- Holds a server's docking lever shut, snaps over it by itself, and is released by a thumb with under 30 N.
- Datum: the latch's 6 mm pivot pin. "Ahead" is toward the user; "up" is toward the lever's pivot.
- The latch sits in a slot 10.6 mm wide, whose floor is 10 mm behind the pin.
- Closed lever: its foot has a tooth from 11 to 21 mm ahead at its root and from 15 to 21 mm at its top, rising from 2 mm below the pin to 2 mm above. It arrives from ahead, sloped side first, and pulls back out with 23 N.
- The lever's grip loop limits the room to 58 mm ahead and 58 mm up.
- Spring: 6 mm outside, 23 mm free, 1.57 N/mm, standing on the slot's floor 24 mm up.
- Indoor air, bare or gloved hands.
- 4,000 a year.

The hook's holding face is 21.1 mm ahead of the pin and reaches 1.2 mm below it, so it overlaps the tooth by 3.2 mm. The lever's pull passes within about 2 mm of the pin and hardly turns the latch. A ramp on the hook's outer side lets the arriving tooth lift it.

A heel below the pin rests on the slot's floor and sets the closed position. Pressing the thumb pad, which extends 46 mm up, turns the latch 13 degrees, until its back meets the floor. The hook then rises 5 mm and clears the tooth.

The spring sits in a 7 mm pocket drilled into the back, and is 19 mm long at rest, giving 6 N. Fully pressed it gives 15 N. At 40 mm up the thumb needs about 15 x 24/40 = 9 N.

The outline is laser cut from 10 mm 6061-T6 plate, which leaves 0.3 mm a side in the slot before coating. The latch is powder coated in a colour that marks it as a touch point. The pin hole is masked for this: it has only 0.2 mm of play on the pin, and a coat of 0.06 to 0.1 mm a side would take 0.12 to 0.2 mm of it.

The model, in OpenSCAD:

```openscad
// Latch.

$fn = 96;

GRIP_T = 10;
PIN_D = 6;
PIN_PLAY = 0.2;
PIN_HOLE = PIN_D + PIN_PLAY;
POCKET_D = 7;  // for the latch spring
POCKET_AT = [1, 24];
POCKET_DEPTH = 10;
DRILL_POINT = 0.3;  // length of a 118 degree point, in diameters
LATCH_SPRING_OUTER = 6;
POCKET_DRILLED = POCKET_DEPTH - DRILL_POINT * (POCKET_D - LATCH_SPRING_OUTER);
eps = 0.01;

// Arc points that round a convex corner of a counterclockwise outline.
function fillet(before, corner, after, r) =
    let (
        u = (before - corner) / norm(before - corner),
        v = (after - corner) / norm(after - corner),
        half = acos(u * v) / 2,
        centre = corner + (u + v) / norm(u + v) * r / sin(half),
        start = corner + u * r / tan(half) - centre,
        from = atan2(start[1], start[0]),
        sweep = 180 - 2 * half,
        steps = ceil($fn * sweep / 360)
    )
    [for (i = [0:steps]) let (a = from + sweep * i / steps) centre + r * [cos(a), sin(a)]];

// A body of revolution about z, from [diameter, z] corners.
module turned(profile) {
    rotate_extrude()
        polygon([for (p = profile) [p[0] / 2, p[1]]]);
}

// A drilled hole with its point, from z = 0 down.
module drilled(d, depth) {
    turned([[0, eps], [d, eps], [d, -depth], [0, -depth - DRILL_POINT * d]]);
}

module latch_outline() {
    back = POCKET_AT[0];
    // heel, hook with its ramp, thumb pad, back
    polygon([
        [10, -14], [7, 3], [back, 9], [back, 40], [-26, 46],
        each fillet([-26, 46], [-33, 46], [-33, 9], 3),
        each fillet([-33, 46], [-33, 9], [-23, -1.2], 3),
        [-23, -1.2], [-21.1, -1.2], [-21.1, 3], [-7, 3],
        [-7, -4], [3, -14]
    ]);
}

module pocket() {
    translate([POCKET_AT[0], POCKET_AT[1], 0])
        rotate([0, 90, 0])
            drilled(POCKET_D, POCKET_DRILLED);
}

module latch() {
    difference() {
        linear_extrude(GRIP_T, center = true)
            latch_outline();
        cylinder(d = PIN_HOLE, h = GRIP_T + 2 * eps, center = true);
        pocket();
    }
}

latch();
```
